Four rails form a ring round the opening in the middle of a garden roof. This is a long one. It carries the upper ends of three roof bars and stops the steel roof panels from sliding too far uphill.

Datum: mid-rail, on the 26° plane of the bars' undersides and on the line of the bars' bolts.

- Bars: M6 bolts from above at 0 and ±602. The bars end 22.7 uphill of the line and the panels 21.7.
- A metal skirt lies over the bars, 18 above the plane.
- Corner brackets below: M6 bolts at ±797 and ±832, plates 26 below the plane.
- Corner rafters leave room out to ±858.

Each bar brings 0.15 kN of snow load, and the rafters press the rail endwise with 2.1 kN. Wind may drive rain up under the skirt. We build 10,000 a year.

The rail needs a deck for the bars, a floor for the brackets and a stop for the panels. One strip of 1.5 mm galvanised steel folds into all three, and since the section is constant it can be punched and roll-formed.

The deck and floor are 50 mm wide and 25 apart, joined by a wall on the downhill side. The floor's open edge has a 9 mm lip.

At the uphill edge the strip turns up into a 14 mm upstand. It stands 1.8 mm behind the panels and 0.8 behind the bars, and fills most of the 18 mm under the skirt, so it also holds back much of the rain blown up the pans. It is no seal: 4 mm stays open above it, and water that falls into the gap behind the panels runs down the deck beneath them and drips inside. The manual must warn of drips under the ring in a storm.

The section has about 210 mm² of steel, so 2.1 kN endwise gives about 10 MPa. Bending and buckling of the whole ring matter more and need a test.

At 1,704 mm long the rail ends 6 mm short of the rafters. Seven 9.1 mm holes take rivet nuts, three above and four below.

The model, in CadQuery:

```python
"""Long ring rail. Its upstand stops the lower panels."""

from math import cos, radians

import cadquery as cq

RIDGE = 301  # half the ridge
BAY = 2 * RIDGE  # from roof bar to roof bar
PITCH = 26
COS = cos(radians(PITCH))
SHEET = 1.5
RAIL_W, RING = 50, 700
NUT_HOLE = 9.1
NUT_HEAD = 0.6
RAIL_H = 25
RAIL_END = 78
RAIL_LIP = 9
UPSTAND = 14
CORNER_RAIL_BOLTS = (98, 133)

RAIL_UNDER = -RAIL_H - NUT_HEAD

y = RAIL_W / 2
corner = RIDGE + RING * COS  # from the middle of the rail to the corner of the ring

# Bends of the folded sheet, from the upstand to the lip; the inner radii are one thickness
inner = [
    (y - SHEET, -NUT_HEAD),
    (-y + SHEET, -NUT_HEAD - SHEET),
    (-y + SHEET, RAIL_UNDER + SHEET),
    (y - SHEET, RAIL_UNDER + SHEET),
]
outer = [
    (y, -NUT_HEAD - SHEET),
    (-y, -NUT_HEAD),
    (-y, RAIL_UNDER),
    (y, RAIL_UNDER),
]

rail = (
    cq.Workplane("YZ")
    .polyline([
        (y - SHEET, UPSTAND),
        inner[0],
        *outer[1:],
        (y, RAIL_UNDER + RAIL_LIP),
        (y - SHEET, RAIL_UNDER + RAIL_LIP),
        *inner[:0:-1],
        outer[0],
        (y, UPSTAND),
    ])
    .close()
    .extrude(corner - RAIL_END, both=True)
)
for bends, radius in ((inner, SHEET), (outer, 2 * SHEET)):
    for bend in bends:
        rail = rail.edges(cq.selectors.NearestToPointSelector((0, *bend))).fillet(radius)

# Nut holes: roof bars on top, corner bolts underneath
bars = [(x, 0) for x in (-BAY, 0, BAY)]
under = [(hand * (corner - t), 0) for hand in (-1, 1) for t in CORNER_RAIL_BOLTS]
rail = (
    rail.copyWorkplane(cq.Workplane("XY", origin=(0, 0, -NUT_HEAD)))
    .pushPoints(bars)
    .circle(NUT_HOLE / 2)
    .cutBlind(-2 * SHEET)
    .copyWorkplane(cq.Workplane("XY", origin=(0, 0, RAIL_UNDER)))
    .pushPoints(under)
    .circle(NUT_HOLE / 2)
    .cutBlind(2 * SHEET)
)

result = rail
```
